Design the propeller of a slow underwater vehicle that cruises for 90 days under ice at about 100 rpm. It turns in a duct with a straight throat 1,020 mm across.

The datum is the large end of the shaft's taper: 45 mm across, 1:10, narrowing aft for 108 mm. A 10 mm key lies from 10 to 60 mm, its top 24 mm from the axis. An M30 nut, 49 mm across, presses from aft. The hull's tail ends 8 mm ahead of the datum at 310 mm across; a 278 mm spinner starts 111 mm behind it.

Peak torque is 200 N m. The drive holds that limit if ice jams one blade, so a single tip may take 400 N in the direction of turning, and more along the shaft where ice wedges against the blade's slanting face. It stays in sea water throughout, and must flood and drain. Four a year.

The duct allows a large, slow propeller: 1,000 mm across, with 10 mm to the throat. It has five blades of 500 mm pitch. A solid blank of that size, 110 mm thick, weighs about 660 kg, so I cast it in sand. The metal is nickel aluminium bronze, which is strong and stands sea water. It forms an oxide skin as it pours, so the mould is filled gently from below.

The hub tapers from 282 to 278 mm, in line with the spinner. It is hollow from the front, with a boss round the shaft and a 30 mm web at the after end. Its rim thickens from 20 to about 35 mm toward that web, so metal feeds the blade roots as they freeze. Hub and tips have 1° of draft.

Blades are about 25 mm thick at the root, or 29 mm measured along the shaft, with 5 mm fillets and 4 mm edges. At 500 mm pitch, 200 N m can wedge ice against one tip with 2π × 200 / 0.5, about 2,500 N along the shaft. Some 2,400 N of the push bends the root, on a lever of 359 mm and a section modulus of about 6,000 mm³: about 140 MPa.

Phosphor bronze pours more easily, but cast in sand it yields at about 130 MPa, so a jammed blade could bend. Nickel aluminium bronze yields at about 250 MPa, some 1.8 times the stress.

Six 9 mm holes in the web flood the hub, and hold it for machining. The tapered bore is ground to bed on the shaft.

The model, in CadQuery:

```python
"""Propeller, cast in sand in nickel aluminium bronze CuAl10Fe5Ni5."""

import math
import cadquery as cq


def slope(angle):
    return math.tan(math.radians(angle))


CLEAR = {3: 3.4, 4: 4.5, 6: 6.6, 8: 9, 10: 11, 12: 13.5, 16: 17.5, 20: 22}
RIM_CHAMFER = 1
SHAFT_R = 22.5
HUB_LENGTH = 110
TAPER = 10
PROP_KEY_WIDTH = 10
PROP_KEY_FLOOR = 16
PROP_KEY_HEIGHT = 8
DRAFT = slope(1)
PROP_R, HUB_R, BLADES, PROP_PITCH, BLADE_EDGE = 500, 141, 5, 500, 4
HUB_RIM, HUB_SHOULDER, HUB_BOSS_R, HUB_WEB, ROOT_FILLET = 20, 36, 42, 30, 5  # the rim thickens toward the web, so that the blades' roots are fed from there as they freeze
BLADE_ROWS = [(122, 90, 30), (220, 150, 24), (320, 200, 18), (420, 232, 13), (510, 244, 9)]  # radius, width, thickness


def chamfered(points):
    out = []
    for before, here, after in zip(points[-1:] + points[:-1], points, points[1:] + points[:1]):
        for other in (before, after) if len(here) > 2 else (None,):
            share = here[2] / math.dist(here[:2], other[:2]) if other else 0
            out.append(tuple(h + (o - h) * share for h, o in zip(here[:2], other or here)))
    return out


def turned(section):
    return cq.Workplane("XZ").polyline(chamfered(section)).close().revolve(360, (0, 0, 0), (0, 1, 0))


def rim_chamfer(r, z, angle):
    """What a chamfer at that angle to the axis takes off the upper rim at (r, z)."""
    foot, rise = (r + RIM_CHAMFER * slope(angle), z - 2 * RIM_CHAMFER), 3 * RIM_CHAMFER
    return turned([foot, (foot[0], foot[1] + rise), (foot[0] - rise * slope(angle), foot[1] + rise)])


def blade_point(row, v, side):
    """On a blade's section at v from -1 to 1 across it: side 1 its after face, -1 its forward face, 0 the helicoid between."""
    r, width, thickness = row
    y = v * width / 2
    return cq.Vector(r, y, HUB_LENGTH / 2 + PROP_PITCH * math.atan2(y, r) / math.tau + side * (BLADE_EDGE + (thickness - BLADE_EDGE) * max(1 - v * v, 0)) / 2)


def blade_section(row):
    back, front = ([blade_point(row, k / 3, side) for k in range(-3, 4)] for side in (1, -1))
    return cq.Wire.assembleEdges([
        cq.Edge.makeSpline(back),
        cq.Edge.makeLine(back[-1], front[-1]),
        cq.Edge.makeSpline(front[::-1]),
        cq.Edge.makeLine(front[0], back[0]),
    ])


HUB_POCKET = [(HUB_BOSS_R, 0), (HUB_R - HUB_RIM, 0), (HUB_R - HUB_SHOULDER, HUB_LENGTH - HUB_WEB, 6), (HUB_BOSS_R + 3, HUB_LENGTH - HUB_WEB, 6)]
HUB_BORE = [(0, 0), (SHAFT_R, 0), (SHAFT_R - HUB_LENGTH / TAPER / 2, HUB_LENGTH), (0, HUB_LENGTH)]
HUB_EDGE = (HUB_R - HUB_LENGTH * DRAFT, HUB_LENGTH, 45)
HUB_KEYWAY_TO = PROP_KEY_FLOOR + PROP_KEY_HEIGHT + 0.3


def drafted(r, top=HUB_LENGTH):
    """A round of that radius at the hub's forward face, with the mould's draft."""
    cone = cq.Solid.makeCone(r, r - top * DRAFT, top)
    return cq.Workplane(obj=cone).rotate((0, 0, 0), (0, 0, 1), 180)


def at_root(edge):
    ends = edge.startPoint(), edge.endPoint()
    return all(math.hypot(p.x, p.y) < HUB_R and 1 < p.z < HUB_LENGTH - 1 for p in ends)


def propeller_body():
    blade = cq.Workplane(obj=cq.Solid.makeLoft([blade_section(row) for row in BLADE_ROWS]))
    blade = blade.intersect(drafted(PROP_R))
    propeller = drafted(HUB_R)
    for k in range(BLADES):
        propeller = propeller.union(blade.rotate((0, 0, 0), (0, 0, 1), 360 * k / BLADES))
    return propeller.edges().filter(at_root).fillet(ROOT_FILLET)


keyway = cq.Workplane("XY").box(HUB_KEYWAY_TO, PROP_KEY_WIDTH + 0.04, HUB_LENGTH, centered=(False, True, False))

# they flood the hub, and hold it on the machine
hub_holes = (
    cq.Workplane("XY", origin=(0, 0, HUB_LENGTH))
    .polarArray(80, 30, 360, 6)
    .circle(CLEAR[8] / 2)
    .extrude(-(HUB_WEB + 4))
)

result = (
    propeller_body()
    .cut(turned(HUB_POCKET))
    .cut(turned(HUB_BORE))
    .cut(rim_chamfer(*HUB_EDGE))
    .cut(keyway)
    .cut(hub_holes)
)
```
